Five keys on the head of an outdoor measuring tool. Datum: the top of the circuit board, and the middle key of the front row.

- Key centres: three in a row, 13 mm apart; two more 12 mm behind the row, 6.5 mm either side of the middle.
- On the board under each centre is a push switch less than 1.75 mm high.
- The housing has an 8.5 mm hole over each. Round every hole a flat collar, 11.6 mm across, faces the board from 2.5 mm above it. The housing's outside is 9.7 mm above the board at the front row and 9.0 mm at the rear one.
- Display pins stand 11.7 mm in front of the row.
- Keys return by themselves, can be felt through gloves, and let no splash through.
- 20,000 sets a year.

One silicone mat does the work of five caps, five springs and a seal. It is pressed from a weighed charge and trapped between housing and board, so it needs no fixing of its own.

The mat fills the 2.5 mm gap and ends 6.5 mm in front of the row, clear of the display's pins. Under each key it is hollowed to 10.6 mm across, leaving a 0.6 mm skirt that gives way and brings the key back. A 3 mm plunger in the middle ends 1.75 mm above the board, just clear of the switch.

The keys are 7.8 mm across at the top, in 8.5 mm holes, and stand about 1 mm proud of the sloping face, with rounded edges, so a glove finds them.

For the splashes, a bead 0.35 mm high runs round each key, where the housing's collar squeezes it flat.

The same squeeze shuts the hollows against the board. With no way out, their air would stiffen the keys, by about 1 N at 0.3 mm of travel, and a key held down could be slow to come back. So a groove 1 mm wide runs in the mat's underside along each row, from hollow to hollow and out at the mat's edge, which lies inside the housing. It is 0.5 mm deep: the 0.35 mm bead crosses above it, and could press a groove of 0.3 mm shut.

The part in FreeCAD (millimetres):

```python
"""Keypad. z points up and x forward; z = 0 lies 4 mm above the board's top, and the middle key of the front row is at x = -16, y = 0."""

import math
import FreeCAD as App
import Part
from FreeCAD import Vector

DRAFT = 0.6
KEYS, KEY_D = [(-16, -13), (-16, 0), (-16, 13), (-28, -6.5), (-28, 6.5)], 8
BOARD_TOP = -4


def peg(d, tip, root, angle=DRAFT):
    """A drafted boss or core pin along z, d across at its tip."""
    height = abs(root - tip)
    root_radius = d / 2 + height * math.tan(math.radians(angle))
    return Part.makeCone(d / 2, root_radius, height, Vector(0, 0, tip), Vector(0, 0, root - tip))


MAT_TOP = BOARD_TOP + 2.5

outline = [(-9.5, -20), (-9.5, 20), (-20, 20), (-34.5, 12), (-34.5, -12), (-20, -20)]
wire = Part.makePolygon([Vector(x, y, BOARD_TOP) for x, y in outline + outline[:1]])
keypad = Part.Face(wire).extrude(Vector(0, 0, MAT_TOP - BOARD_TOP))
keypad = keypad.makeFillet(3, [e for e in keypad.Edges if e.BoundBox.ZLength > 1])

for x, y in KEYS:
    at = Vector(x, y, 0)
    keypad = keypad.cut(peg(KEY_D + 2.6, MAT_TOP - 0.6, BOARD_TOP, 3).translated(at))  # leaves a skirt that returns the key
    keypad = keypad.fuse(peg(KEY_D - 0.2, 7.7 + 0.06 * x, MAT_TOP).translated(at))
    keypad = keypad.fuse(peg(3, BOARD_TOP + 1.75, MAT_TOP).translated(at))  # stands just clear of the switch

# a groove under each row lets the hollows' air out at the mat's edge; it is deeper than the bead is high, so the squeeze can't shut it
VENT_W, VENT_DEEP = 1, 0.5
for x in sorted({x for x, _ in KEYS}):
    keypad = keypad.cut(Part.makeBox(VENT_W, 50, VENT_DEEP, Vector(x - VENT_W / 2, -25, BOARD_TOP)))

# the housing's collar squeezes this bead flat
beads = []
for x, y in KEYS:
    base = Vector(x, y, MAT_TOP)
    outer = Part.makeCylinder((KEY_D + 3.4) / 2, 0.35, base)
    inner = Part.makeCylinder((KEY_D + 2.4) / 2, 0.35, base)
    beads.append(outer.cut(inner))
keypad = keypad.multiFuse(beads).removeSplitter()

rims = [e for e in keypad.Edges if isinstance(e.Curve, Part.Circle) and e.CenterOfMass.z > 5]
result = keypad.makeFillet(1, rims)
Part.show(result)
```
